- Job: the swinging face of a hand-operated bench brake. It folds sheet up to 760 mm wide over the edge of a fixed bed.
- Datum: the hinge axis, which is the bed's top front edge.
- Bed: its front wall drops 43.5 mm from the datum. With the apron level, the working face is flush with the bed top, the gap at the edge is 1 mm or less, and the apron comes to rest on that wall within 1 degree below level.
- Ends: a lever socket at each end, inner faces 768.4 mm apart. With the apron upright, each offers a flat 15 mm either side of the axis, from 25.5 to 86 mm above it. Allow 4 mm at each end for joining. The brake's fixed feet stand against the bed's ends, 770 mm apart, and the apron swings between them.
- Room: 60 mm from axis to bench; 90 mm above the axis when raised.
- Load: 1,640 N spread along the face, 50 mm from the axis. Bow: 1 mm at most.
- Damp workshops. 2,000 a year.

The face has to be flat with a sharp heel at the bed's edge, and stiff over 768 mm. Bent plate would round the heel, so I use rolled S355 angle, 70 × 45 × 10 mm, which also welds well. Milling takes 1.5 mm off both outer faces to clean up the rolled surface, leaving 68.5 × 43.5 × 8.5 mm.

The rib does the stiffening. It raises the second moment of area from 3,510 mm⁴ for the face alone to 127,000 mm⁴. As a plain beam the apron then bows 0.36 mm. An angle also bends sideways, which makes it about 0.53 mm. The load twists it too, as it acts some 45 mm out from the shear centre, where the mid-planes of the two legs cross, and that adds about 0.19 mm at the line of the load. So I expect about 0.7 mm, still to be tested, against the 1 mm limit. Angle 8 mm thick would twist about twice as far and bow about 1.1 mm in all, 0.1 mm over the limit.

With the face level, the rib hangs beside the bed's front wall and serves as the stop. The ends are sawn square at 768.4 mm to butt on the sockets. The face leg is welded on both sides, and 4 mm beads leave 760.4 mm for the sheet. The outside is painted, the working face left bare.

The part in OpenSCAD (millimetres):

```openscad
// Apron. Heel on the x axis, working face on z = 0, rib upward (it hangs down when the face is level).
//
// The hinge axis runs parallel to the heel, at y = -0.7, z = 0.

$fn = 96;

WIDTH = 760;
WELD_LEG = 4;
BED_L = WIDTH + 2 * (WELD_LEG + 1);  // the widest sheet passes between the beads on the apron
END_PLAY = 0.8;  // apron and socket to foot
ANGLE_W = 70;
ANGLE_H = 45;
ANGLE_T = 10;  // 8 thick would bow and twist past 1 mm
MILLED_OFF = 1.5;  // cleans up the rolled faces
FACE_W = ANGLE_W - MILLED_OFF;
RIB_W = ANGLE_H - MILLED_OFF;
LEG_T = ANGLE_T - MILLED_OFF;
APRON_L = BED_L - 2 * END_PLAY;
length = APRON_L;

module angle() {
    rotate([90, 0, 90])
        linear_extrude(height = length, center = true)
            polygon([
                [0, 0],
                [FACE_W, 0],
                [FACE_W, LEG_T],
                [LEG_T, LEG_T],
                [LEG_T, RIB_W],
                [0, RIB_W],
            ]);
}

angle();
```
